- Covers the bed plate of a palletizing cell behind and beside its column. People put hands, and now and then a foot, on it.
- Datum: the column's axis, x across, y to the rear.
- The column's foot plate covers x ±230, y ±150 and stands 20 mm above the bed.
- Another deck panel ends at y = -151. Side covers begin at x = ±321, with their tops 2 mm above the bed.
- The base ends at y = 355. The bed beneath ends at y = 350.
- M6 threads in the bed: (±271, -30), (±271, 335) and (±112, 335).
- It has to come off with the column standing.
- Indoors, wiped down wet.
- 40 needed each year.

The bed carries this panel almost everywhere, so it needs no stiffness of its own. 2 mm S235 sheet brings its top level with the side covers.

The outline is a U, 640 mm wide and 505 mm long, open toward the front. Its 462 x 301 mm cut-out leaves 1 mm round the foot plate on three sides. A closed ring would have to be threaded over the column. The U slides in from the rear and out again. Each arm is 89 mm wide and the strip behind the column 204 mm.

Six 6.6 mm holes match the M6 threads. The rear edge stands 5 mm past the bed, flush with the end of the base.

Laser cutting gives outline and holes in one go without a tool. The edges are brushed, because hands meet them, and the panel is powder coated.

CAD program (FreeCAD, mm):

```python
"""Rear deck. The origin is at the middle of the base's front edge, 875 in front of the column's axis; z = 0 is the sheet's underside."""

import FreeCAD as App
import Part
from FreeCAD import Vector

CLEAR = {3: 3.4, 4: 4.5, 5: 5.5, 6: 6.6, 8: 9, 10: 11, 12: 13.5, 16: 17.5}
COLUMN_Y = 875
BASE_L = 1230
SKIN_T = 2
DECK_W = 640
SCREW_YS = (20, 385, 845, 1210)
DECK_SCREW_X = 271
FRONT_SCREW_X = 112
FOOT_PLATE = (460, 300, 20)


def mirrored(spots):
    return [(side * x, y) for x, y in spots for side in (1, -1)]


DECK_SEAM = COLUMN_Y - FOOT_PLATE[1] / 2
REAR_DECK_SPOTS = mirrored([(FRONT_SCREW_X, SCREW_YS[3]), *((DECK_SCREW_X, y) for y in SCREW_YS[2:])])

deck = Part.makeBox(DECK_W, BASE_L - DECK_SEAM, SKIN_T, Vector(-DECK_W / 2, DECK_SEAM, 0))
notch_w = FOOT_PLATE[0] + 2
notch = Part.makeBox(notch_w, FOOT_PLATE[1] + 1, SKIN_T, Vector(-notch_w / 2, DECK_SEAM, 0))
holes = [Part.makeCylinder(CLEAR[6] / 2, SKIN_T, Vector(x, y, 0)) for x, y in REAR_DECK_SPOTS]
deck = deck.cut([notch] + holes)

result = deck.removeSplitter()
Part.show(result)
```
